Behind each of an aircraft's two propellers, a carrier for the nose cone is clamped between the motor's face and the 16 mm propeller hub, on a 5 mm shaft with an M5 nut; it passes on up to 0.3 N m and spins at 10,000 rpm in the open air. With the shaft as datum, the cone centres on it with a 32.3 mm bore and is held by two M2 screws that reach 3 mm past the hub's rear face, 11.5 mm to either side and square to the blades. Sixty aircraft a year take 120 of them.

The nut's clamping force runs through this plate, and so does the motor's torque, by friction. A plastic plate would creep and let the nut go slack, so I use 6061 aluminium, turned from bar and anodised.

At 10,000 rpm it has to run true. The bore is 5.1 mm on the 5 mm shaft, and the rim is 32 mm, 0.3 mm under the cone's bore, so the cone is centred by the plate and not by its screws.

The plate is 3 mm thick. The M2 screws therefore get 3 / 0.4 = 7.5 turns of thread and end flush with the rear face, clear of the motor. Both holes are drilled and tapped in a jig. The rims have 0.3 mm chamfers.

The part in FreeCAD (millimetres):

```python
"""Backplate."""

import FreeCAD as App
import Part
from FreeCAD import Vector

BACKPLATE_D = 32
BACKPLATE_T = 3
SPINNER_SCREWS = 23
MOTOR_SHAFT = 5
SPINNER_HOLES = [(0, a * SPINNER_SCREWS / 2) for a in (-1, 1)]

plate = Part.makeCylinder(BACKPLATE_D / 2, BACKPLATE_T, Vector(0, 0, -BACKPLATE_T))
plate = plate.makeChamfer(0.3, [e for e in plate.Edges if isinstance(e.Curve, Part.Circle)])
plate = plate.cut(
    Part.makeCylinder((MOTOR_SHAFT + 0.1) / 2, BACKPLATE_T + 2, Vector(0, 0, -BACKPLATE_T - 1))
)
for x, y in SPINNER_HOLES:
    plate = plate.cut(
        Part.makeCylinder(2 / 2, BACKPLATE_T + 2, Vector(x, y, -BACKPLATE_T - 1))  # tapped M2
    )

result = plate
Part.show(result)
```
